Three gears in a robot wrist run in oil in an open tray, and we need its lid. Datum is the large wheel's axis at the joint face; x is forward, heights are above the joint.

Under the lid:
- wheel, 180 mm diameter, 25 high
- idler, 168 mm diameter, at x −168, 24 high, with an 88 mm hub up to 29.5
- pinion, 66 mm diameter, at x −275, y 31, 25 high

The tray's rim is bounded by arcs of radius 115 round the datum, 106 round x −180, and 40 round x −296, y ±42. It has eleven tapped M6 holes: five at radius 105, at 0, ±45 and ±90°, and pairs at x −108, y ±99; x −232, y ±85; x −318, y ±60.

The wrist reaches into car bodies, so stay below 45 mm in height. Weld spatter lands on it, and the joint must hold oil whichever way up. 2,000 a year.

2,000 a year pays for a metal mould, and a lid at the end of an arm should be light, so this is A356, gravity die cast. The joint face is machined flat for sealant.

The outline follows the tray's rim with a 10 mm flange. From there a wall about 6 mm thick rises with draft to a roof at 35 mm; a low round pad on it makes 36.5.

Inside, the room is 27 mm deep, 2 mm over the wheel and pinion. Only the idler's hub stands higher, so a 94 mm recess, 3.5 mm deep, is bored over it. That leaves 1 mm there and spares the whole lid from growing.

The screws lie close to the wall. Their 13 mm counterbores run down into it, which leaves about 3 mm of metal towards the oil at the front ones. At the other six the wall alone is too thin: just above the heads' seats it would leave 2.1 mm at x −108, 1.0 mm at x −232 and 1.2 mm at x −318, which a pore or a shifted core can open to the oil. So each of these six has a round boss inside the room, on the screw's axis and from joint to roof. It is 19 mm across at the joint and widens upward by 2° of draft, so that the core comes out; that leaves 3.3 mm above the seats, and stays over 8 mm clear of the gears. Small ribs between the screws tie wall and flange together.

CAD program (build123d, mm):

```python
"""Side cover. The joint face lies at z = 138 (WRIST_SEAM); x and y count from the large wheel's axis."""

import math
from collections import namedtuple
from functools import cache
from build123d import *

WRIST_SEAM = 138
Gear = namedtuple("Gear", "module teeth shift width thinned addendum", defaults=(1,))
BEND_IDLER = Gear(3, 54, 0, 27, 0.1)
BEND_GEAR = Gear(3, 58, 0, 28, 0.1)
THREAD = {3: (0.5, 2.5, 3.4, 6.5, 5.5, 2.5), 4: (0.7, 3.3, 4.5, 8, 7, 3), 5: (0.8, 4.2, 5.5, 10, 8.5, 4),
          6: (1, 5, 6.6, 11, 10, 5), 8: (1.25, 6.8, 9, 15, 13, 6), 10: (1.5, 8.5, 11, 18, 16, 8),
          12: (1.75, 10.2, 13.5, 20, 18, 10), 16: (2, 14, 17.5, 26, 24, 14), 20: (2.5, 17.5, 22, 33, 30, 17),
          24: (2, 22, 26, 40, 36, 19), 30: (3.5, 26.5, 33, 50, 45, 22), 36: (2, 34, 39, 58, 54, 27)}
X, Y, Z = Vector(1, 0, 0), Vector(0, 1, 0), Vector(0, 0, 1)


def facing(normal, x=0, y=0, z=0):
    """The work plane through a point that looks along a main direction."""
    return Plane((x, y, z), x_dir=Y * normal.X if normal.X else X, z_dir=normal)


def polar(r, angle):
    return r * math.cos(math.radians(angle)), r * math.sin(math.radians(angle))


def closed(spans):
    """A face from arcs (three points each) and single points, joined by lines."""
    edges = [Edge.make_three_point_arc(*s) for s in spans if len(s) == 3]
    edges += [Edge.make_line(a[-1], b[0]) for a, b in zip(spans, spans[1:] + spans[:1]) if (a[-1] - b[0]).length > 1e-6]
    face = Face(Wire.combine(edges)[0])
    return face if face.normal_at().Z > 0 else -face


def outline(*points, bevel=False):
    """A polygon of (u, v) or (u, v, corner radius); with bevel the third number is a chamfer."""
    spans = []
    for before, here, after in zip(points[-1:] + points[:-1], points, points[1:] + points[:1]):
        p = Vector(*here[:2])
        a, b = (Vector(*before[:2]) - p).normalized(), (Vector(*after[:2]) - p).normalized()
        half = math.radians(a.get_angle(b)) / 2
        if len(here) == 2:
            spans.append([p])
        elif bevel:
            spans += [[p + a * here[2]], [p + b * here[2]]]
        else:
            leg, rise = here[2] / math.tan(half), here[2] / math.sin(half) - here[2]
            spans.append([p + a * leg, p + (a + b).normalized() * rise, p + b * leg])
    return closed(spans)


def oblong(u0, u1, v0, v1, r):
    return outline((u0, v0, r), (u1, v0, r), (u1, v1, r), (u0, v1, r))


def belt(*circles, inset=0):
    """The outline that wraps circles (u, v, r) anticlockwise; a negative r is a hollow."""
    hubs = [(Vector(u, v), r - inset) for u, v, r in circles]
    leave = [math.degrees(math.atan2((q - p).Y, (q - p).X) - math.acos((r - s) / (q - p).length))
             for (p, r), (q, s) in zip(hubs, hubs[1:] + hubs[:1])]
    spans = []
    for (p, r), start, end in zip(hubs, leave[-1:] + leave[:-1], leave):
        wrap = (end - start) % 360 if r > 0 else -((start - end) % 360)
        spans.append([p + Vector(*polar(r, start + wrap * t)) for t in (0, 0.5, 1)])
    return closed(spans)


def disc(r, u=0, v=0):
    return Pos(u, v) * Face(Wire.make_circle(r))


def pad(plane, face, height, draft=0, edge=0):
    """An extrusion from the plane, with draft, and its far edge rounded."""
    with BuildPart() as lump:
        extrude(plane * face, amount=height, dir=plane.z_dir)
        if draft:
            walls = [f for f in lump.faces() if abs(f.normal_at().dot(plane.z_dir)) < 0.01]
            add(lump.solid().draft(walls, plane, draft), mode=Mode.REPLACE)
        if edge:
            fillet(lump.faces().sort_by(Axis(plane.origin, plane.z_dir))[-1].edges(), edge)
    return lump.part


def turned(*profile):
    """A body of revolution about z from (r, z) or (r, z, chamfer)."""
    with BuildPart() as lump:
        revolve(Plane.XZ * outline(*profile, bevel=True), Axis.Z)
    return lump.part


def gussets(seat, face, count, foot, top, screws):
    """Small ribs between a cover's flange and its wall, at even steps along the rim but clear of the screws."""
    gusset, rim = tapering(Plane.XY, (foot, oblong(-2.5, 2.5, 2, 18, 1.5)), (top, oblong(-1.7, 1.7, 12, 17, 1.2))), face.outer_wire()
    spots = [(rim.position_at(k / count), rim.tangent_at(k / count)) for k in range(count)]
    return [seat.location * Plane(p, x_dir=t, z_dir=Z).location * gusset for p, t in spots if all(math.dist((p.X, p.Y), s) > 13 for s in screws.points)]


def tapering(plane, *levels):
    """A ruled body through (height, face) over a plane."""
    return Solid.make_loft([(plane.offset(h) * face).outer_wire() for h, face in levels], ruled=True)


def centres(a, b):
    return a.module * (a.teeth + b.teeth) / 2


Screws = namedtuple("Screws", "size length grip plane points")
Holes = namedtuple("Holes", "plane points d depth tap thread sunk_d sunk reamed through pointed", defaults=(0, 0, 0, 0, False, False, False))
Bore = namedtuple("Bore", "plane d depth lead close", defaults=(1, False))
Faced = namedtuple("Faced", "plane d", defaults=(0,))  # all that lies in the plane, or within d of its origin
Groove = namedtuple("Groove", "plane d width")  # in a bore, rising from the plane


def clear(screws, sunk=0, plane=None, depth=None):
    """Clearance holes for the screws, with a counterbore that rises by sunk above the head's seat."""
    sizes = THREAD[screws.size]
    return Holes(plane or screws.plane, screws.points, sizes[2], depth or screws.grip, sunk_d=sizes[3], sunk=sunk, through=True)


def machine(features):
    """Cuts the bores and holes out of the part that is being built."""
    cutters = []
    for f in features:
        if isinstance(f, Bore):
            mouth = [(f.d / 2, -f.lead), (f.d / 2 + f.lead, 0)] if f.lead else [(f.d / 2, 0)]
            cutters.append(f.plane * turned((0, -f.depth), (f.d / 2, -f.depth), *mouth, (0, 0)))
        elif isinstance(f, Groove):
            cutters.append(pad(f.plane, disc(f.d / 2), f.width))
        elif isinstance(f, Holes):
            steps = [(f.sunk_d, f.sunk, 0), (f.tap, 0, -f.thread), (f.d, -f.thread, -f.depth)]
            wall = [(d / 2, z) for d, top, bottom in steps if top > bottom for z in (top, bottom)]
            cutter = turned((0, wall[0][1]), *wall, (0, -f.depth - 0.3 * f.d * f.pointed))
            cutters += [f.plane.location * Pos(*point) * cutter for point in f.points]
    if cutters:
        add(cutters, mode=Mode.SUBTRACT)


SIDES = (-1, 1)
BEND_IDLER_X = -centres(BEND_GEAR, BEND_IDLER)
TRAY = ((0, 0, 115), (-180, 0, 106), (-296, 42, 40), (-296, -42, 40), (-180, 0, 106))
SIDE_COVER_SCREWS = Screws(6, 20, 9, facing(Z, z=WRIST_SEAM + 9), (
    *(polar(105, a) for a in (-90, -45, 0, 45, 90)), *((x, side * y) for side in SIDES for x, y in ((-108, 99), (-232, 85), (-318, 60)))))
SIDE_COVER_H, SIDE_COVER_ROOM = 35, 27
SIDE_COVER_CUTS = [Faced(facing(-Z, z=WRIST_SEAM)), clear(SIDE_COVER_SCREWS, SIDE_COVER_H - 9)._replace(sunk_d=13),
                   Bore(facing(-Z, BEND_IDLER_X, 0, WRIST_SEAM + SIDE_COVER_ROOM), 94, 3.5, 0)]  # over the idler's hub


@cache
def side_cover_skin():
    seat = facing(Z, z=WRIST_SEAM)
    with BuildPart() as cover:
        add(pad(seat.offset(10), belt(*TRAY, inset=13), SIDE_COVER_H - 10, 5, 5))
        split(bisect_by=Plane((-275, 0, WRIST_SEAM + SIDE_COVER_H), z_dir=(-Z).rotate(Axis.Y, -5.5)))
        add(pad(seat, belt(*TRAY), 10, 2))
        add([rib for rib in gussets(seat, belt(*TRAY), 28, 9, 25, SIDE_COVER_SCREWS) if rib.center().X > -285])
        add(pad(seat.offset(SIDE_COVER_H - 1), disc(80), 2.5, 30))
    return cover.part


def side_cover_rooms():
    """The gears' room; bosses keep 3 mm of metal round the counterbores of the six rear screws"""
    seat = facing(Z, z=WRIST_SEAM)
    with BuildPart() as room:
        add(pad(seat, belt(*TRAY, inset=19), SIDE_COVER_ROOM, 2, 2))
        add([pad(seat.offset(-1), disc(9.5, *point), SIDE_COVER_ROOM + 2, -2) for point in SIDE_COVER_SCREWS.points[5:]], mode=Mode.SUBTRACT)
    return room.part


with BuildPart() as cover:
    add(side_cover_skin())
    add(side_cover_rooms(), mode=Mode.SUBTRACT)
    machine(SIDE_COVER_CUTS)

result = cover.part
```
